- Covers the front right corner of a benchtop PCR instrument below its deck, lets in cooling air and holds the status light. 1,500 a year.
- Datum (mm): x right from the mid-plane, y rearward from the sample block's centre, z up from the bench.
- Chassis: flank x 136, M4 threads at y 25, z 105 and y -12, z 70.
- Deck plate: flange face x 138; a 3.5 mm tapping screw comes out through it at y -103, z 130.
- Front panel: edge x 111; its face leans back 9° through y -124, z 160 at the mid-plane, and is bowed to a 1500 mm radius, which puts its edge about 4 mm further back.
- Deck: lower edge z 161.
- The side shell hides all behind a line through (y 41, z 160), (-30, 78) and (-102, 37).
- Light window: upright 27.9 x 10.9 slot, centred x 124, z 60, flanged behind. A 1.4 mm bezel surrounds it, flush, up to z 80.
- Wiped with ethanol.

Air and light both need openings in a visible corner, while the fixings should stay out of sight. The cheek is injection-moulded in PC-ABS V0, 3 mm thick; the mould opens sideways, so the front openings need a slide.

- Eight front slots, 3.6 mm high, open about 740 mm² seen from the front. The lowest ends at z 85.5, above the light's bezel. Curved louvres, 4.6 mm wide, add air from the side.
- Two bosses reach in to the chassis. The screw heads sit deep inside them on 2.5 mm of plastic, and the side shell covers both.
- The nose lies in view, so its boss is blind and takes the tapping screw from inside.
- The bezel's field is sunk 1.4 mm, which leaves 1.6 mm of wall. The window has about 0.2 mm of play all round in its hole, and its flange bears on the wall from behind.
- The bezel's field ends about 0.5 mm inside the crease, so the flat bezel lies flush all round. A wider field, past the crease by 3 mm at the side and 5 mm at the foot, would leave the bezel up to 3.5 mm proud of the rounded corner.
- The bezel's designer is asked to keep its outline 0.4 mm inside the field at side, foot and top, with a corner radius of 18.1 mm. That leaves the bezel 1.6 mm wide at its narrowest, beside the window's lower end.
- Gaps are 0.4 mm to the front panel and 0.8 mm to the deck, narrowing to 0.4 mm at the side.
- The curved wall ends at the foot in a blunt 1.2 mm land instead of a sharp edge.

The part in FreeCAD (millimetres):

```python
"""Right cheek."""

import math
import FreeCAD as App
import Part
from FreeCAD import Vector

WALL, SEAM = 3, 0.4
LAND = 1.2
WAIST = 160  # height of the widest line
FRONT = 150.5, (139, 337), 346.5, 28, (135, 29), 18, 27
LEAN, FACE_R = 9, 1500
FACE = App.Placement(Vector(0, -124, WAIST), App.Rotation(Vector(1, 0, 0), -LEAN))
NOSE_ROUND, NOSE_CREASE, CREASE_LEAN = 20, 3, 0.5
PANEL_HALF = 111
LOUVRE_W = 4.6
CHEEK_LOUVRES = [(156, 30, 12), (100, -20, 13.5), (48, -82, 16.5)]
CHEEK_FIELD = [(42, 155), (-92, 155), (-108, 49), (-78, 49)]
SLOT_Z, SLOT_PITCH, SLOT_H, SLOT_X = 140.5, 7.6, 3.6, 113.8
SLOT_ENDS = [140, 140, 140, 140, 139.5, 139, 138.5, 138, 137.5, 136.5, 135, 133, 130.5, 127]
BEZEL_TOP = 80
BEZEL_T = 1.4
LIGHT_AT = (124, 60)
LIGHT_SIZE = (28, 11)
PANEL_FOOT = 31
BAND_Z = 161
SHEET = 2
CHASSIS_HALF = 136
CHEEK_BOSSES, CHEEK_SEAT, CHEEK_NOSE = [(25, 105), (-12, 70)], CHASSIS_HALF + 2.5, (-103, 130)
OUT = Vector(1, 0, 0)


def polygon(points):
    return Part.makePolygon(points + points[:1])


def arc(centre, radius, start, end):
    """An arc about the centre, between two unit directions."""
    middle = (start + end).normalize()
    return Part.Arc(*[centre + way * radius for way in (start, middle, end)]).toShape()


def section(sizes, inset=0):
    """Barrel sides, crowned top and round corners, seen from the front."""
    half, shoulder, crown, shoulder_r, hip, keel, hip_r = sizes
    edges = []
    for (x, z), tip, r, up in ((shoulder, crown, shoulder_r, 1), (hip, keel, hip_r, -1)):
        side_r = ((half - x) ** 2 + (z - WAIST) ** 2) / (2 * (half - x))
        tip_r = (x**2 + (tip - z) ** 2) / (2 * abs(tip - z))
        side_c = Vector(half - side_r, 0, WAIST)
        tip_c = Vector(0, 0, tip - up * tip_r)
        # the corner arc touches both the side and the top or bottom from inside
        span = tip_c - side_c
        d = span.Length
        along = ((side_r - r) ** 2 - (tip_r - r) ** 2 + d**2) / (2 * d)
        across = up * math.sqrt((side_r - r) ** 2 - along**2)
        corner_c = side_c + span * (along / d) + Vector(-span.z, 0, span.x) * (across / d)
        u = (corner_c - side_c).normalize()
        v = (corner_c - tip_c).normalize()
        # concentric arcs
        right = [arc(side_c, side_r - inset, OUT, u), arc(corner_c, r - inset, u, v)]
        left = [e.mirror(Vector(0, 0, 0), OUT) for e in reversed(right)]
        chain = right + [arc(tip_c, tip_r - inset, v, Vector(-v.x, 0, v.z))] + left
        edges += chain[::up]  # over the top from right to left, back along the bottom
    return Part.Face(Part.Wire(edges))


def tunnel(sizes, inset, start, end):
    return section(sizes, inset).translated(Vector(0, start, 0)).extrude(Vector(0, end - start, 0))


def behind_face(setback):
    """All that lies behind the leaning, slightly bowed front."""
    side = setback + FACE_R - math.sqrt(FACE_R**2 - 200**2)
    a, b = Vector(-200, side, -220), Vector(200, side, -220)
    bow = Part.Arc(a, Vector(0, setback, -220), b).toShape()
    rest = Part.makePolygon([b, Vector(200, 360, -220), Vector(-200, 360, -220), a])
    body = Part.Face(Part.Wire([bow] + rest.Edges)).extrude(Vector(0, 0, 500))
    return body.transformed(FACE.toMatrix())


def nose(wall=0):
    """The full-width form from which the cheek is cut: the sides round in and meet the front at a crease."""
    front = behind_face(wall - NOSE_CREASE).rotated(FACE.Base, Vector(-1, 0, 0), CREASE_LEAN)
    body = tunnel(FRONT, wall, -170, 190).common(front)
    face = min(body.Faces, key=lambda f: f.CenterOfMass.y)
    body = body.makeFillet(NOSE_ROUND - wall, face.Edges)
    return body.common(behind_face(wall))


def boss(base, length, d=8.6, bore=3.3, depth=None):
    """A drafted screw boss from the base point outwards, cored from that end."""
    depth = depth or length
    body = Part.makeCone(d / 2, d / 2 + length * 0.01, length, base, OUT)
    return body.cut(Part.makeCone(bore / 2, bore / 2 - depth * 0.01, depth, base, OUT))


def feather(room, foot):
    """What comes off a curved wall at its level foot, so that it ends in a land."""
    level = Part.makePlane(400, 400, Vector(-200, -200, foot + LAND))
    return level.common(room).Faces[0].extrude(Vector(0, 0, -2 * LAND))


def panel():
    """The outline of the cheek from the side, drafted to grow outwards."""
    x, length, taper = PANEL_HALF + SEAM, 42, 0.6
    outline = [(-150, PANEL_FOOT), (-100, PANEL_FOOT), (-45, 54), (0, 56), (42, 98), (62, BAND_Z - 0.8), (-150, BAND_Z - 0.8)]
    points = [Vector(x, y, z) for y, z in outline]
    grow = length * math.tan(math.radians(taper))
    outer = []
    for a, b, c in zip(points[-1:] + points[:-1], points, points[1:] + points[:1]):
        u, v = (b - a).normalize(), (c - b).normalize()
        outer.append(b + (u - v) * (grow / u.cross(v).x) + OUT * length)
    return Part.makeLoft([polygon(points), polygon(outer)], True, True)


def louvres(rows, field, count):
    """Curved slots that follow the side shell's edge, cut off at the edge of their field."""
    x = 132
    area = Part.Face(polygon([Vector(x, y, z) for y, z in field]))
    slots = []
    for k in range(count):
        middle = Part.Arc(*[Vector(x, y - k * pitch, z) for z, y, pitch in rows]).toShape()
        circle = middle.Curve
        first, last = middle.FirstParameter, middle.LastParameter
        longer = [circle.value(first + t * (last - first)) for t in (-0.1, 0.5, 1.1)]
        a, b = [
            [circle.Center + (p - circle.Center) * (1 + side * LOUVRE_W / 2 / circle.Radius) for p in longer]
            for side in (-1, 1)
        ]
        slot = Part.Face(Part.Wire([
            Part.Arc(*a).toShape(),
            Part.LineSegment(a[2], b[2]).toShape(),
            Part.Arc(b[2], b[1], b[0]).toShape(),
            Part.LineSegment(b[0], a[0]).toShape(),
        ]))
        slots += [f.extrude(OUT * 25) for f in slot.common(area).Faces if f.Area >= 40]
    return slots


def cheek_louvres():
    return louvres(CHEEK_LOUVRES, CHEEK_FIELD, 11)


def front_slots(count):
    slots = []
    for k, end in enumerate(SLOT_ENDS[:count]):
        corner = Vector(SLOT_X, -150, SLOT_Z - k * SLOT_PITCH - SLOT_H / 2)
        slots.append(Part.makeBox(end - SLOT_X, 45, SLOT_H, corner))
    return Part.makeCompound(slots).cut(behind_face(WALL + 4.5))


def cheek():
    bosses = [Part.makeCone(6.5, 6.7, 16, Vector(CHASSIS_HALF, y, z), OUT) for y, z in CHEEK_BOSSES]
    bosses.append(boss(Vector(CHASSIS_HALF + SHEET, *CHEEK_NOSE), 11, 7.4, 2.8, 8.4))
    form = nose(1.5)
    bosses = [b.common(form) for b in bosses]

    room = nose(WALL)
    body = nose().cut(room)
    body = body.common(panel())
    body = body.cut(feather(room, PANEL_FOOT))
    body = body.fuse(bosses).removeSplitter()
    body = body.cut(cheek_louvres())
    return body.cut(cheek_holes())


def cheek_holes():
    holes = []
    for y, z in CHEEK_BOSSES:
        holes.append(Part.makeCone(2.25, 2.3, 4, Vector(CHASSIS_HALF, y, z), OUT))
        holes.append(Part.makeCone(4.3, 4.5, 16, Vector(CHEEK_SEAT, y, z), OUT))
    return holes


def bezel_seat():
    """The shallow field at the foot of the right cheek; it ends just inside the crease, so that a flat bezel lies flush."""
    left, foot = PANEL_HALF + SEAM - 2, PANEL_FOOT + 6
    outline = [(left, foot), (129.6, foot), (136.7, BEZEL_TOP), (left, BEZEL_TOP)]
    seat = Part.Face(polygon([Vector(x, -155, z) for x, z in outline])).extrude(Vector(0, 40, 0))
    corner = [e for e in seat.Edges if abs(e.CenterOfMass.x - 129.6) < 0.01 and abs(e.CenterOfMass.z - foot) < 0.01]
    return seat.makeFillet(18.5, corner).cut(behind_face(BEZEL_T))


def light_hole(gap):
    x, z = LIGHT_AT
    r = LIGHT_SIZE[1] / 2 + gap
    h = LIGHT_SIZE[0] / 2 + gap - r
    y = -141
    a, b = Vector(x + r, y, z - h), Vector(x + r, y, z + h)
    c, d = Vector(x - r, y, z + h), Vector(x - r, y, z - h)
    outline = Part.Wire([
        Part.LineSegment(a, b).toShape(),
        Part.Arc(b, Vector(x, y, z + h + r), c).toShape(),
        Part.LineSegment(c, d).toShape(),
        Part.Arc(d, Vector(x, y, z - h - r), a).toShape(),
    ])
    return Part.Face(outline).extrude(Vector(0, 15, 0))


body = cheek()
for tool in (front_slots(8), bezel_seat(), light_hole(0.15)):
    body = body.cut(tool)

result = body.removeSplitter()
Part.show(result)
```
